Guests riding in a vehicle hold the top bar of its lifting side gate, which is then shut and latched. That bar is the part wanted, 400 a year.

Measured rearward from the hinge pivot, with the gate shut:
- Hinge and latch blades end in shoulders at 48 and 1,022 mm. From there a 24 × 10 mm tang, 48 mm long, enters the bar from each end.
- The latch pin is at 1,070 mm.
- The gate's lower loop joins from below at 105 and 990 mm, and two uprights at 390 and 705 mm. All are welded 6061.
- One gate of each pair has two rubber hand grips with a 32 mm bore, each held from above by a 4.2 mm tapping screw, at 561 and 922 mm. They cover the bar from 425 to 593 and from 786 to 954 mm, except for a slot 28 mm wide along the underside.
- A guest's pull: 500 N at mid-length.
- Rain and lake water must run out.

The grips want 32 mm outside. The tangs measure 26.0 mm across their corners, so the bore must be larger than that. A 32 × 2.5 tube, with its 27 mm bore, suits both.

If the bar carries a guest's pull alone between pivot and latch, it sees 500 × 1,070 / 4 = 134 N·m. A vent hole near mid-length leaves 1,246 mm³, so that is 107 MPa, just below the 115 of welded 6061, and the loop underneath helps.

The tube is straight and 974 mm long, sawn square so that both blades seat on their shoulders. Three 5 mm holes go right through to vent and drain it, at 436, 534 and 894 mm from the pivot; under the grips, their lower mouths open into the slot. Two 3.4 mm holes in the top wall take the grip screws. Both gates get the same drilling, so there is one part to stock; on the gate without grips the screw holes stay empty.

The part in CadQuery (millimetres):

```python
"""Gate rail. The origin is on the tube's axis at its hinge end, 48 mm behind the hinge pivot; the tube runs rearward along -Y, and Z is up."""

import cadquery as cq

TUBE_D = 32
TUBE_WALL = 2.5
HINGE_Y = 605
LATCH_Y = -465
GATE_VENTS_Y = (169, 71, -289)
GRIP_SCREW = 32
GRIPS_Y = (12, -349)
TONGUE_L = 48

start_y = HINGE_Y - TONGUE_L
length = start_y - (LATCH_Y + TONGUE_L)

result = (
    cq.Workplane("XZ")
    .circle(TUBE_D / 2)
    .circle(TUBE_D / 2 - TUBE_WALL)
    .extrude(length)
    # vents through both walls, grip screw holes through the top wall
    .copyWorkplane(cq.Workplane("XY", origin=(0, 0, TUBE_D / 2)))
    .pushPoints([(0, y - start_y) for y in GATE_VENTS_Y])
    .hole(5, TUBE_D + 2)
    .pushPoints([(0, y + GRIP_SCREW - start_y) for y in GRIPS_Y])
    .hole(3.4, TUBE_WALL + 2)
)
```
